In a robot's base, a 24 mm cable bundle rolls back and forth over the floor of a round drum at 151 mm radius, and the rough cast floor would wear it. Design the sliding surface for that floor. From the drum's axis: the wall is at 173 mm radius with a 6 mm fillet at the floor, and the central pedestal is about 94 mm in radius with an 18 mm fillet at its foot. A clip boss, 16 mm across and 2 mm high, stands at 130 mm radius, 10 degrees clockwise of the datum ray. A cast shelf, 147 mm above the floor, reaches from the wall in to 119 mm radius, from the datum ray to 100 degrees anticlockwise; the bundle never runs on the floor beneath it. The surface goes in from above, past this shelf. 3,000 robots a year.

PET sheet is smooth, tough and cheap, and at 1 mm it bends enough to be fitted by hand. Grease on it and adhesive underneath complete the job. One stroke of a steel-rule die cuts the whole shape.

It is a flat ring of 332 mm outside and 226 mm inside diameter. The outer edge stops 7 mm short of the wall and the inner edge about 1 mm short of the pedestal's fillet, so the ring lies flat instead of riding up on either curve. The bundle covers 139 to 163 mm radius, well within it. A 20 mm hole clears the clip boss.

A closed ring wouldn't pass the shelf, so a 2 degree slit lets it be opened and bowed through. The slit lies 50 degrees round, under the middle of the shelf, where no cable can catch on its edges.

The part in FreeCAD (millimetres):

```python
"""Floor liner."""

import math
import FreeCAD as App
import Part
from FreeCAD import Vector

CENTRE = (0, 0)


def polar(r, angle, at=CENTRE):
    return at[0] + r * math.cos(math.radians(angle)), at[1] + r * math.sin(math.radians(angle))


def clip_screw(at, bore, turn):
    """Where the screw of a P-clip stands, whose loop lies over at."""
    return polar(bore / 2 + 9, turn, at)


POWER_CLIP = 24
DRUM_BORE = 346
PEDESTAL_D = 184
LOOP_R = 151
LOOP_ANGLE = -10
CLIP_BOSS = 16
LOOP_SCREW = clip_screw(polar(LOOP_R, LOOP_ANGLE), POWER_CLIP, LOOP_ANGLE + 180)
SHELF_ARC = 100


def sector(inner, outer, z, thick, start, sweep):
    profile = Part.Face(Part.makePolygon([
        Vector(inner, 0, z),
        Vector(outer, 0, z),
        Vector(outer, 0, z + thick),
        Vector(inner, 0, z + thick),
        Vector(inner, 0, z),
    ]))
    arc = profile.revolve(Vector(0, 0, 0), Vector(0, 0, 1), sweep)
    return arc.rotated(Vector(0, 0, 0), Vector(0, 0, 1), start)


def plate(d, thickness, holes=()):
    part = Part.makeCylinder(d / 2, thickness)
    for hole_d, spots in holes:
        for x, y in spots:
            part = part.cut(Part.makeCylinder(hole_d / 2, thickness, Vector(x, y, 0)))
    return part


LINER = 1
FLOOR_SLIT = 2  # in degrees; it lies under the shelf, where the loop never comes

liner = plate(DRUM_BORE - 14, LINER, [(PEDESTAL_D + 42, [CENTRE]), (CLIP_BOSS + 4, [LOOP_SCREW])])
liner = liner.cut(sector(PEDESTAL_D / 2, DRUM_BORE / 2, 0, LINER, SHELF_ARC / 2, FLOOR_SLIT))

result = liner
Part.show(result)
```
